- The finger pull at the free end of a spur's instep chain. The rider draws the chain tight by it before hooking a link.
- Hangs in the last strip link: 13 mm wide, 0.8 mm strip, curled to an inside radius of 1.6 mm. It must hinge there.
- Takes a fingertip 15 mm across.
- Pull: by hand, but it should bear the chain's full 150 N.
- Hangs loose against the boot when the chain is hooked, so no sharp ends.
- Fitted without heat; rain and sweat; silver-coloured.
- 200 a year.

A fingertip needs a longer opening than a chain link gives. This loop is 23 mm between the centres of its end bars, which leaves nearly 20 mm free beyond the strip link. It is 16.5 mm wide inside at the chain, and an easy double bend in each side opens it to 18 mm at the free end.

I bend it round a former from 2.5 mm half-hard nickel silver wire, which turns freely in the 3.2 mm curl of the strip. The butt joint is in the middle of the narrow bar, inside the strip link, so no wire end can catch the finger or scratch the boot.

If all 150 N hung on the middle of the free bar, each half would carry 75 N at a lever of 6.5 mm. Over 1.534 mm³ that is 318 MPa, against about 550 MPa for the wire.

The model, in FreeCAD:

```python
"""Clasp loop."""

from math import cos, radians, sin

import FreeCAD as App
import Part
from FreeCAD import Vector

JOINT = 0.2  # the wire's ends are butted, and the loop holds by its half-hard temper
END_W = 19
END_R = 3.75
END_WIRE = 2.5
LOOP_L, LOOP_FLARE, LOOP_FLARE_R = 23, 18, 8  # the fingers draw the chain tight by this loop


def line(x1, y1, x2, y2):
    return Part.LineSegment(Vector(x1, y1, 0), Vector(x2, y2, 0)).toShape()


def arc(x, y, r, start, end):
    """An arc about (x, y), from one angle to the other in degrees."""
    points = [
        Vector(x + r * cos(radians(a)), y + r * sin(radians(a)), 0)
        for a in (start, (start + end) / 2, end)
    ]
    return Part.Arc(*points).toShape()


def loop_run():
    """A long end link, a little wider at its free end."""
    bar = END_W - 2 * END_R
    rise, run = 2 * LOOP_FLARE_R * (1 - cos(radians(LOOP_FLARE))), 2 * LOOP_FLARE_R * sin(radians(LOOP_FLARE))
    side = END_W / 2
    flare_end = LOOP_L - END_R
    flare_start = flare_end - run
    free = bar / 2 + rise
    return Part.Wire([
        line(0, -JOINT / 2, 0, -bar / 2),
        arc(END_R, -bar / 2, END_R, 180, 270),
        line(END_R, -side, flare_start, -side),
        arc(flare_start, -side - LOOP_FLARE_R, LOOP_FLARE_R, 90, 90 - LOOP_FLARE),
        arc(flare_end, -side - rise + LOOP_FLARE_R, LOOP_FLARE_R, 270 - LOOP_FLARE, 270),
        arc(flare_end, -free, END_R, 270, 360),
        line(LOOP_L, -free, LOOP_L, free),
        arc(flare_end, free, END_R, 0, 90),
        arc(flare_end, side + rise - LOOP_FLARE_R, LOOP_FLARE_R, 90, 90 + LOOP_FLARE),
        arc(flare_start, side + LOOP_FLARE_R, LOOP_FLARE_R, 270 + LOOP_FLARE, 270),
        line(flare_start, side, END_R, side),
        arc(END_R, bar / 2, END_R, 90, 180),
        line(0, bar / 2, 0, JOINT / 2),
    ])


section = Part.Wire([Part.makeCircle(END_WIRE / 2, Vector(0, -JOINT / 2, 0), Vector(0, -1, 0))])
result = loop_run().makePipeShell([section], True, False)
Part.show(result)
```
